Two timing belts run side by side on one rotating assembly in a powered ankle, and something must keep them apart.

- It sits on an 18.02 mm shaft, in a 1 mm gap between a 19 mm collar and the face of a toothed wheel.
- The wheel is 41.3 mm over its teeth. Its belt's back runs at 43.7 mm diameter, and its edge is 0.3 mm from the wheel's face.
- The second belt runs on a smaller pinion beyond the collar, with its edge 0.5 mm past the gap.
- The housing's wall comes as near as 22.8 mm to the axis.
- It turns with the shaft. The side load is only what a wandering belt gives.
- Ten a year, indoors.

A plain ring turned from 7075-T6 does this. The gap fixes the thickness at 1 mm and the shaft fixes the bore at 18 mm, which leaves 0.02 mm of press. Collar and wheel hold it from both sides, so the thin bore doesn't have to keep the ring square.

The outside diameter is the real choice. It must stand above the back of the first belt, at 43.7 mm, and stay inside the wall. At 44.5 mm it covers the belt by 0.4 mm and clears the wall by 0.55 mm at the closest setting.

On the wheel's side, the outer 1.5 mm of the face falls away by 0.2 mm. The belt's edge then meets a slope and not a sharp corner. The other face is flat and guides the second belt.

CAD program (CadQuery, mm):

```python
"""Middle flange."""

import cadquery as cq

WHEEL_FACE = (5, 20.5)
WHEEL_SEAT_D = 18
WHEEL_FLANGE_D = 44.5
FLANGE_T = 1


def middle_flange_profile():
    face, back = WHEEL_FACE[1], WHEEL_FACE[1] + FLANGE_T
    return [(WHEEL_SEAT_D, face), (WHEEL_FLANGE_D - 3, face), (WHEEL_FLANGE_D, face + 0.2), (WHEEL_FLANGE_D, back), (WHEEL_SEAT_D, back)]


profile = middle_flange_profile()

result = (
    cq.Workplane("XZ")
    .polyline([(d / 2, z) for d, z in profile])
    .close()
    .revolve(360, (0, 0, 0), (0, 1, 0))
)
```
